This link joins the roll drive in a welding robot's elbow to the fork that holds its wrist. Distances run forward from the drive's output face.
- Drive, at 0: a 110 mm flange to centre on, with eight M6 threads on an 82 mm circle that face forward. The first lies 22.5° from level.
- Elbow housing: it stands still, with its front face at -5, and the link turns in front of it without touching.
- Zero mark of the drive: a plate 12 mm long and 18 high, glued to the link's right side, 85 mm from the axis, with its middle at 4.
- Fork, at 194: eight M6 screws on an 84 mm circle, the first level with the axis, come from the front and reach 10 mm in. A 66 mm centring ring enters 10 mm, and a 6 mm dowel 8 mm, at 44 mm to the right, as one faces forward, and 40 below the axis.
- Along the axis runs a 35 mm guide tube. Four motor leads twist round it and need slack room at both sides, out to 55 mm from the axis.
- Bending up to 1,030 N·m, torsion 125 N·m.
- The shoulder lifts it, so weight counts.
- No wider than 190 mm. 400 a year.

A hollow, light link with a flange at each end, at 400 a year, suits a sand casting in A356. One core forms the inside and rests in a 58 mm hole at each end. The mould parts along the upright middle plane, and the outside has 3% draft to suit.

The flared ends are up to 166 mm wide for the two joint faces. Between them the link narrows to 148 × 122 mm with walls of about 6 mm, which still leaves the leads more than 60 mm at each side. The worst bending there is roughly 1,030 N·m / 80 cm³ = 13 MPa, so casting sets the wall, not strength.

The drive's threads face forward, so its screws must go in from inside. Eight 12 mm holes through the 18 mm front wall let screws and key pass to a rear wall 16 mm thick. On that wall's raw cast face the heads would settle and lose their clamp, in a joint that carries the full bending. So 2 mm of the wall is stock, as much as the ends have for milling, and the wall is spot-faced back to 14 mm under each head, with an 11 mm cutter that goes in through the 12 mm holes and is piloted in the screw holes. The stock that stays between the seats adds about 70 g.

Apart from those seats, only the ends are milled. A 110 mm recess, 3 deep, centres the rear, and a 66 mm bore the front.

CAD program (CadQuery, mm):

```python
"""Neck. x runs forward along the axis, with the drive's output face at x = 361; y points left and z up."""

import math
import cadquery as cq

DRILL_POINT = 0.3  # height of a 118 degree point, in diameters
LEAD = 0.5  # lead-in chamfer

J4_SEAT_X = 326
J4_OUTPUT_D, J4_OUTPUT_LENGTH = 110, 35
J4_HALF = 85
INDEX_Y = -J4_HALF
NECK_REAR, NECK_FRONT, NECK_WALL, NECK_BORE = 358, 555, 5.5, 58
NECK_ROWS = [(NECK_REAR - 2, 83, -83, 83, 2), (374, 82, -82, 79, 2), (398, 80, -77, 63, 2.2), (425, 77, -72, 54, 2.6), (470, 74, -69, 53, 2.7),
             (505, 75, -71, 57, 2.5), (536, 78, -78, 75, 2.1), (NECK_FRONT + 2, 79, -79, 79, 2)]
J4_OUTPUT_X = J4_SEAT_X + J4_OUTPUT_LENGTH
NECK_FLOORS = (375, 537)
SEAT_STOCK = 2  # left by the core on the rear wall, for the seats of the screws' heads
CENTRING_D = 66
CENTRING_DEPTH = 10


def station(x):
    """Sketch plane with y and z."""
    return cq.Workplane("YZ", origin=(x, 0, 0))


def flowing(rows, count):
    """Rows at even steps, on curves that pass through the given ones and never overshoot them."""
    rates = [[(v - u) / (b[0] - a[0]) for u, v in zip(a, b)] for a, b in zip(rows, rows[1:])]
    slopes = [rates[0], *([2 * p * q / (p + q) if p * q > 0 else 0 for p, q in zip(a, b)] for a, b in zip(rates, rates[1:])), rates[-1]]
    for i in range(count):
        s = rows[0][0] + (rows[-1][0] - rows[0][0]) * i / (count - 1)
        k = max(j for j in range(len(rows) - 1) if rows[j][0] <= s)
        h = rows[k + 1][0] - rows[k][0]
        t = (s - rows[k][0]) / h
        yield [(1 + 2 * t) * (1 - t) ** 2 * a + t * (1 - t) ** 2 * h * p + t * t * (3 - 2 * t) * b + t * t * (t - 1) * h * q
               for a, b, p, q in zip(rows[k], rows[k + 1], slopes[k], slopes[k + 1])]


def neck_section(x, half, low, high, fullness, wall=0):
    """Two arches that meet, with draft, on the middle plane."""
    half, low, high, lean, edges = half - wall, low + wall, high - wall, 0.03, []
    for hand in (1, -1):
        points = []
        for k in range(13):
            c, s = math.cos(k * math.pi / 12), math.sin(k * math.pi / 12)
            r = (abs(c) ** fullness + abs(s) ** fullness) ** (-1 / fullness)
            points.append(cq.Vector(x, hand * half * r * s, ((high if c > 0 else -low) - lean * half * r * s) * r * c))
        edges.append(cq.Edge.makeSpline(points, [cq.Vector(0, hand, -lean), cq.Vector(0, -hand, -lean)]))
    return cq.Face.makeFromWires(cq.Wire.assembleEdges(edges)).outerWire()


def pad(x0, x1, width, r, y0, y1):
    """Drafted pad on the right side, 0.5 wider all round at its root."""
    top = cq.Sketch().rect(x1 - x0, width).vertices().fillet(r)
    root = cq.Sketch().rect(x1 - x0 + 1, width + 1).vertices().fillet(r + 0.5)
    return (
        cq.Workplane("XZ", origin=((x0 + x1) / 2, y0, 0))
        .placeSketch(top, root.moved(cq.Location(cq.Vector(0, 0, y0 - y1))))
        .loft(ruled=True)
    )


def stepped_hole(d, depth, drill, drill_depth):
    """Tapped or reamed hole below z = 0, with its deeper drilled end."""
    return (
        cq.Workplane("XZ")
        .polyline([(0, 0), (d / 2, 0), (d / 2, -depth), (drill / 2, -depth), (drill / 2, -drill_depth), (0, -drill_depth - DRILL_POINT * drill)])
        .close()
        .revolve(360, (0, 0, 0), (0, 1, 0))
        .val()
    )


# outer form
neck_form = cq.Workplane(obj=cq.Solid.makeLoft([neck_section(*row) for row in flowing(NECK_ROWS, 14)]))
neck_form = (
    neck_form
    .union(pad(NECK_REAR - 1, NECK_REAR + 15, 24, 2, INDEX_Y, -72))
    .union(pad(NECK_FRONT - 16, NECK_FRONT + 1, 28, 3, -82, -68))
)

# core
rows = [row for row in flowing(NECK_ROWS, NECK_FRONT - NECK_REAR + 5) if NECK_FLOORS[0] + SEAT_STOCK - 0.5 < row[0] < NECK_FLOORS[1] + 0.5]
neck_room = cq.Workplane(obj=cq.Solid.makeLoft([
    neck_section(x, half - 1, low + 1 + 0.2 * (-low - 69), high - 0.3 * (high - 53), n, NECK_WALL)
    for x, half, low, high, n in rows[::16]  # the step takes in both walls
]))

# bore, with the seats of the drive's output and of the fork
seat_r, centring_r = J4_OUTPUT_D / 2, CENTRING_D / 2
bore = (
    cq.Workplane("XY")
    .polyline([
        (NECK_REAR, 0), (NECK_REAR, seat_r + LEAD), (NECK_REAR + LEAD, seat_r), (J4_OUTPUT_X, seat_r),
        (J4_OUTPUT_X, NECK_BORE / 2), (NECK_FRONT - CENTRING_DEPTH, NECK_BORE / 2),
        (NECK_FRONT - CENTRING_DEPTH, centring_r), (NECK_FRONT - LEAD, centring_r), (NECK_FRONT, centring_r + LEAD), (NECK_FRONT, 0),
    ])
    .close()
    .revolve(360, (0, 0, 0), (1, 0, 0))
)

# M6 screws to the drive: clearance holes, seats on the rear wall, and 12 mm holes in the front wall to reach them
neck_screws = station(J4_OUTPUT_X).polarArray(41, 22.5, 360, 8).circle(6.6 / 2).extrude(NECK_FLOORS[0] - J4_OUTPUT_X + SEAT_STOCK + 0.5)
screw_seats = station(NECK_FLOORS[0]).polarArray(41, 22.5, 360, 8).circle(11 / 2).extrude(SEAT_STOCK + 1)
access = station(NECK_FRONT).polarArray(41, 22.5, 360, 8).circle(12 / 2).extrude(-(NECK_FRONT - NECK_FLOORS[1] + 1))

# M6 threads and dowel hole for the fork
thread = stepped_hole(6, 12, 5, 14)
ream = stepped_hole(6, 8, 5.8, 9)
fork_screws = station(NECK_FRONT).polarArray(42, 0, 360, 8).eachpoint(lambda loc: thread.moved(loc), True)
fork_dowels = station(NECK_FRONT).pushPoints([(-44, -40)]).eachpoint(lambda loc: ream.moved(loc), True)

result = (
    neck_form
    .cut(neck_room)
    .intersect(station(NECK_REAR).rect(200, 200).extrude(NECK_FRONT - NECK_REAR))
    .cut(bore)
    .cut(neck_screws)
    .cut(fork_screws)
    .cut(fork_dowels)
    .cut(access)
    .cut(screw_seats)
)
```
